Dry shotcrete mix comes down a hose to an outrigger on a spraying robot and leaves by a second hose below. This part leads the mix through the outrigger plate. It wears and is replaced.

- Both hoses have a 50 mm bore and join by two-inch grooved couplings: pipe 60.3 mm outside, 16 mm land, groove 8 mm wide and 57.2 mm in diameter. Each coupling covers 23 mm of the pipe's end.
- A flange ring with a 60.5 mm bore, 6 mm thick, holds the part on the plate. Its screw heads stand 14 mm above the plate's top face, and their ends reach 19 mm below it.
- Leave at least 30 mm between couplings and screws for tools.
- The part is painted, and earthed through its flange ring. The couplings lead static charge from the hose ends into its grooves, so the grooves stay bare.
- 6 bar air with abrasive grit; up to 420 N hangs below.
- Ten a year, plus spares.

The couplings fix the outside and the hoses fix the bore, and the two together fix the wall. That leaves the length, the steel and the way to make the grooves.

Standard two-inch pipe in S355 with a 5 mm wall gives a 50.3 mm bore, so the mix meets almost no step. The grooves are cut on the lathe. Rolled grooves would push a ridge into the bore, just where grit would wear it. Under the groove 3.45 mm of steel remains, and 6 bar stresses it by only 0.6 × 25 / 3.45 = 4.3 MPa. The rest of the wall is there to wear.

Couplings, tool room and screws need 23 + 30 + 14 + 19 + 30 + 23 = 139 mm. I make the pipe 150 mm long. Both ends are the same, with a 1 mm chamfer that leads the coupling's gasket on. S355 also welds readily into the flange ring. Standard pipe may be up to 0.6 mm over size, too thick for the ring's 60.5 mm bore; such a pipe is skimmed to 60.3 mm while it is on the lathe.

The part in build123d (millimetres):

```python
"""Feed pipe. Its lower end lies on z = 0, and the plate's top face at z = 72."""

from functools import cache
from math import hypot
from build123d import *

PIPE_D, PIPE_BORE, PIPE_GROOVE = 60.3, 50.3, (16, 8, 57.2)  # 2 inch grooved end: land, width, diameter
FEED_L = 150


def outline(*points):
    """A face through corners (x, y) or (x, y, radius)."""
    face = Face(Wire.make_polygon([(p[0], p[1]) for p in map(tuple, points)]))
    for p in points:
        if isinstance(p, tuple) and len(p) == 3:
            face = face.fillet_2d(p[2], [min(face.vertices(), key=lambda v: hypot(v.X - p[0], v.Y - p[1]))])
    return face if face.normal_at().Z > 0 else -face


def turned(*points):
    """Adds the solid of revolution about z of a half section (radius, height)."""
    revolve(Plane.XZ * outline(*points), Axis.Z)


def grooved_end(end, way):
    """The outer line of a grooved pipe end, from the end inward."""
    land, width, root = PIPE_GROOVE
    r = PIPE_D / 2
    return [(r - 1, end), (r, end + way), (r, end + way * land), (root / 2, end + way * land), (root / 2, end + way * (land + width)), (r, end + way * (land + width))]


@cache
def make_feed_pipe():
    b = PIPE_BORE / 2
    with BuildPart() as pipe:
        turned((b, 0), *grooved_end(0, 1), *grooved_end(FEED_L, -1)[::-1], (b, FEED_L))
    return pipe.part


result = make_feed_pipe()
```
